- Front panel of a mixer's control cap: it frames the speed display and keeps two push keys from falling out.
- It is glued to the cap's front, which is curved there to a 48 mm radius about an axis leaning 6.5° forward. Datum is the display's middle, 23 mm above the cap's lower edge; the cap is 47 mm high.
- A clear window, 37 × 21 mm, lies flush in the cap behind the panel. Its middle 33 × 17 mm must stay visible.
- The keys sit 25.5 mm to the left and right. Each is 7 mm wide and 11 mm high where it comes through, and moves 0.25 mm straight back. Behind the panel each has a foot 15 mm high.
- It is wiped with ethanol.
- 1,000 a year.

PET film stands up to ethanol and follows the curved cap without a forming tool. I use 0.5 mm, cut flat by laser and rolled. Seen from the front it is 67 × 30 mm; flat, it is about 74 mm long.

The key openings do the holding. They are 8.6 mm wide and 12.2 mm high, so the 11 mm key passes with at least 0.4 mm to spare all round, while the 15 mm foot is caught by about 1.4 mm above and below. The keys need no clips.

The middle opening is 33 × 17 mm, so the panel covers 2 mm of the window's edge on every side and helps to hold it.

The outline leaves 3.7 mm of film outside each key opening, 4.7 mm between key and display, and 6.5 mm above and below the display. These strips keep the film in one piece while it is handled, and give the adhesive its area. Outer corners have a 2 mm radius.

The part in FreeCAD (millimetres):

```python
"""Panel.

The origin is on the cap's upright axis, level with the cap's lower edge; Z points up and the front faces -Y.
The display's middle is at x = 0, z = 23.
"""

import math

import FreeCAD as App
import Part
from FreeCAD import Vector

PANEL_W, PANEL_H, PANEL_Z, PANEL_R, PANEL_LEAN, FILM = 67, 30, 23, 48, 6.5, 0.5
WINDOW_W = 33
WINDOW_H = 17
KEY_X = 25.5
KEY_W = 7
KEY_H = 11
KEY_AT = [(-KEY_X, 0), (KEY_X, 0)]
PANEL_AXIS = App.Placement(Vector(0, 0, PANEL_Z), App.Rotation(Vector(1, 0, 0), PANEL_LEAN))

STEPS = 24


def rounded_sides(width, height, radius, at=(0, 0)):
    """The corners and sides of a rounded rectangle, each as a list of (x, z) points."""
    dx, dz = width / 2 - radius, height / 2 - radius
    corners = []
    for k, (sx, sz) in enumerate([(1, 1), (-1, 1), (-1, -1), (1, -1)]):
        angles = [math.radians(90 * (k + i / STEPS)) for i in range(STEPS + 1)]
        corners.append([(at[0] + sx * dx + radius * math.cos(a),
                         at[1] + sz * dz + radius * math.sin(a)) for a in angles])
    sides = []
    for k, corner in enumerate(corners):
        (x1, z1), (x2, z2) = corner[-1], corners[(k + 1) % 4][0]
        sides.append(corner)
        if k % 2:
            # upright sides run along the axis and stay straight
            sides.append([(x1, z1), (x1, z2)])
        else:
            sides.append([(x1 + (x2 - x1) * i / STEPS, z1 + (z2 - z1) * i / STEPS)
                          for i in range(STEPS + 1)])
    return sides


def radial_block(sides, radius):
    """A block with walls square to a cylinder round Z, which meet it on the outline seen from the front."""
    lean = math.radians(PANEL_LEAN)

    def project(point, distance):
        x, z = point
        depth = math.sqrt(radius ** 2 - x ** 2)
        return Vector(x * distance / depth, -distance,
                      (z + depth * math.sin(lean)) / math.cos(lean))

    wires = []
    for distance in (34, 50):
        edges = []
        for side in sides:
            points = [project(p, distance) for p in side]
            if len(points) == 2:
                edges.append(Part.LineSegment(points[0], points[1]).toShape())
            else:
                curve = Part.BSplineCurve()
                curve.interpolate(Points=points, Parameters=[i / STEPS for i in range(STEPS + 1)])
                edges.append(curve.toShape())
        wires.append(Part.Wire(edges))
    return Part.makeLoft(wires, True, True)


def film(outline, openings, radius, thickness, axis):
    """A label that is wrapped round an axis, with square-cut edges."""
    base = Vector(0, 0, -40)
    label = Part.makeCylinder(radius + thickness, 80, base).cut(Part.makeCylinder(radius, 80, base))
    label = label.common(radial_block(outline, radius + thickness))
    for opening in openings:
        label = label.cut(radial_block(opening, radius + thickness))
    return label.Solids[0].transformed(axis.toMatrix())


outline = rounded_sides(PANEL_W, PANEL_H, 2)
openings = [rounded_sides(WINDOW_W, WINDOW_H, 1)]
for at in KEY_AT:
    openings.append(rounded_sides(KEY_W + 1.6, KEY_H + 1.2, 1, at))

result = film(outline, openings, PANEL_R, FILM, PANEL_AXIS)
Part.show(result)
```
